- Carries charging current from a magnetic lead, through the wall of a prosthetic hand, to the circuit board inside.
- It stands on a copper pad of the board. With the board's face as zero, the outside of the wall is at 2.5 mm.
- The wall has a 2.8 mm hole for it. A second contact stands 5 mm away, centre to centre.
- The lead's flat sprung contacts must reach it without entering the hole.
- 9 V and 0.3 A. The contact is dead when no lead is on.
- Exposed to sweat, rain and daily wiping; the gap round it has to be closed against water at 1 m depth.
- Yearly need: 1,000.

A plain pin does this job: 2.4 mm in diameter and 3 mm long, turned from C360 brass, which cuts cleanly and takes solder.

Its length puts the tip 0.5 mm outside the wall, where a flat sprung contact meets it. A 0.3 mm chamfer takes the sharp edge off that tip. The other end stays flat and full width, to stand square on its pad and give the solder the largest face.

In the 2.8 mm hole the pin leaves 0.2 mm all round for a soft sealant, so the wall doesn't load the solder joint. Between neighbouring pins 2.6 mm remains, ample for 9 V.

Bare brass would tarnish in sweat and raise the contact resistance, so the pin gets 1 µm of gold over nickel. At 0.3 A its section is far larger than the current needs; handling and soldering set the diameter.

The part in build123d (millimetres):

```python
"""Charge contact."""

import math
from build123d import *

ADD = Mode.ADD
CONTACT_D, CONTACT_H = 2.4, 3


def outline(*corners, blend=False):
    """A polygon; a third number rounds that corner, with an arc or with a blend."""
    ends = []
    for before, here, after in zip(corners[-1:] + corners[:-1], corners, corners[1:] + corners[:1]):
        at, radius = Vector(*here[:2]), here[2] if len(here) > 2 else 0
        back, on = (Vector(*before[:2]) - at).normalized(), (Vector(*after[:2]) - at).normalized()
        half = math.radians(back.get_angle(on)) / 2
        reach = radius / math.tan(half)
        middle = at if blend else at + (back + on).normalized() * radius * (1 / math.sin(half) - 1)
        ends.append((at + back * reach, middle, at + on * reach) if radius else (at,))
    with BuildSketch() as sketch:
        with BuildLine():
            for here, after in zip(ends, ends[1:] + ends[:1]):
                if len(here) == 3:
                    (Bezier if blend else ThreePointArc)(*here)
                Line(here[-1], after[0])
        make_face()
    return sketch.sketch


def turned(profile, mode=ADD, at=Location()):
    """Revolves a profile of (diameter, z) about z."""
    revolve(at * (Plane.XZ * outline(*((d / 2, *rest) for d, *rest in profile))), at.z_axis, mode=mode)


def solid_of(profile):
    """Closes a turned profile on its axis."""
    return [(0, profile[0][1]), *profile, (0, profile[-1][1])]


CONTACT_PROFILE = [(CONTACT_D - 0.6, CONTACT_H), (CONTACT_D, CONTACT_H - 0.3), (CONTACT_D, 0)]

with BuildPart() as contact:
    turned(solid_of(CONTACT_PROFILE))

result = contact.part
```
